A toy spider's tail runs on one small swivelling roller, and this part holds it. It must swing round by itself whenever the toy turns on the spot.

Heights are from the floor, and the swivel axis is the datum. The fork works in a round well 13 mm across with its roof at 11 mm. In the roof is a 2.1 mm bearing hole, 6.4 mm long, for a 2 mm steel kingpin whose head stays above. The roller is 7 mm across and 2.8 mm wide, with a 2.1 mm bore for a 2 mm steel pin.

The tail normally weighs 0.4 N, but a child leaning on it can add 30 N. The floor is hard and may be dusty. 200,000 are needed each year.

To follow by itself, the roller must run behind the swivel axis. I set it back 2.5 mm. With that trail the roller's rim turns at a radius of 6 mm, 0.5 mm clear of the well, and the fork's furthest corner at 5.5 mm.

Acetal, injection moulded, slides on the well's roof without grease. The fork bears there on a ring only 3.4 mm across, which keeps the friction at a short radius. The roller pushes up 2.5 mm behind the axis, outside the ring, so the ring bears mainly on its rear half. Under 30 N that half carries about 12 MPa, and its edge more; the roof's ABS yields at some 40 MPa. The kingpin takes the tilt, at most 30 × 2.5 = 75 N mm, or about 12 N at each end of its 6.4 mm hole.

Two cheeks of about 1.2 mm hold the roller with some 0.14 mm of room on each side, and the crown passes 0.4 mm above it. Both steel pins are pressed into 1.94 mm holes, so the kingpin turns in the roof and the roller turns on its pin.

The cheeks and the slot between them draw downward. The roller pin's holes lie across that direction, so one side pin in the mould forms both in line.

The model, in build123d:

```python
"""Castor fork."""

import math
from build123d import *

DRAFT = 1.0
SEAT_DRAFT = 0.6
RUNNING = 0.15
PRESS = 0.06
TRAIL = 2.5
WELL_TOP = 11
ROLLER_D, ROLLER_W, ROLLER_PIN_D, CHEEK_T, CROWN_Z, CROWN_T = 7, 2.8, 2, 1.2, 7.4, 1.4
CASTOR_W = ROLLER_W + 2 * (RUNNING + CHEEK_T)
KINGPIN_D = 2


def polar(origin, reach, degrees):
    return (origin[0] + reach * math.cos(math.radians(degrees)), origin[1] + reach * math.sin(math.radians(degrees)))


SCREW_BOSS_D = 4.6


def slope(degrees):
    return math.tan(math.radians(degrees))


def pillar(at, d, z0, z1, draft=DRAFT):
    """A round boss or core pin that grows from z0 and has the diameter d at its free end z1."""
    root = d / 2 + abs(z1 - z0) * slope(draft)
    return Solid.make_cone(root, d / 2, abs(z1 - z0), Plane((*at, z0), z_dir=(0, 0, z1 - z0))) if draft else Solid.make_cylinder(d / 2, abs(z1 - z0), Plane((*at, z0), z_dir=(0, 0, z1 - z0)))


def block(x0, x1, y0, y1, z0, z1, draft=DRAFT):
    """A rib or pocket that grows from z0 and has the given sizes at its free end z1."""
    grow = abs(z1 - z0) * slope(draft)
    (x0, x1), (y0, y1) = sorted((x0, x1)), sorted((y0, y1))
    return Solid.make_loft([Wire.make_polygon([(x0 - g, y0 - g, z), (x1 + g, y0 - g, z), (x1 + g, y1 + g, z), (x0 - g, y1 + g, z)]) for g, z in ((grow, z0), (0, z1))], ruled=True)


def lead_in(at, d, z, way, size=0.3):
    """The countersink at the mouth of a hole that runs from z along way."""
    return Solid.make_cone(d / 2 + size, d / 2 - 0.1, size + 0.1, Plane((*at, z), z_dir=(0, 0, way)))


def bore(d, z0, z1):
    return [pillar((0, 0), d, z0, z1, 0), lead_in((0, 0), d, z0, 1, 0.15), lead_in((0, 0), d, z1, -1, 0.15)]


def roller_bore(length):
    return Solid.make_cylinder((ROLLER_PIN_D - PRESS) / 2, length, Plane((-CASTOR_W / 2 - 0.3, TRAIL, ROLLER_D / 2), z_dir=(1, 0, 0)))


top, eye = CROWN_Z + CROWN_T, ROLLER_PIN_D / 2 + 1.1
with BuildPart() as part:
    with BuildSketch(Plane.YZ):
        with Locations((TRAIL, ROLLER_D / 2)):
            Circle(eye)
        Polygon(polar((TRAIL, ROLLER_D / 2), eye, 210), (TRAIL + eye, ROLLER_D / 2), (TRAIL + eye + 0.1, top), (-2.6, top), (-2.55, CROWN_Z), align=None)
    extrude(amount=CASTOR_W, both=True)
    add(block(-CASTOR_W / 2, CASTOR_W / 2, -10, 10, top, 1, SEAT_DRAFT), mode=Mode.INTERSECT)
    add(block(-ROLLER_W / 2 - 0.1, ROLLER_W / 2 + 0.1, -10, 10, 0, CROWN_Z, SEAT_DRAFT), mode=Mode.SUBTRACT)
    add([pillar((0, 0), SCREW_BOSS_D, top, WELL_TOP - 0.2), pillar((0, 0), KINGPIN_D + 1.4, top, WELL_TOP, 0)])  # it swivels on a narrow ring
    add([*bore(KINGPIN_D - PRESS, CROWN_Z, WELL_TOP), roller_bore(2 * CASTOR_W)], mode=Mode.SUBTRACT)

result = part.part
```
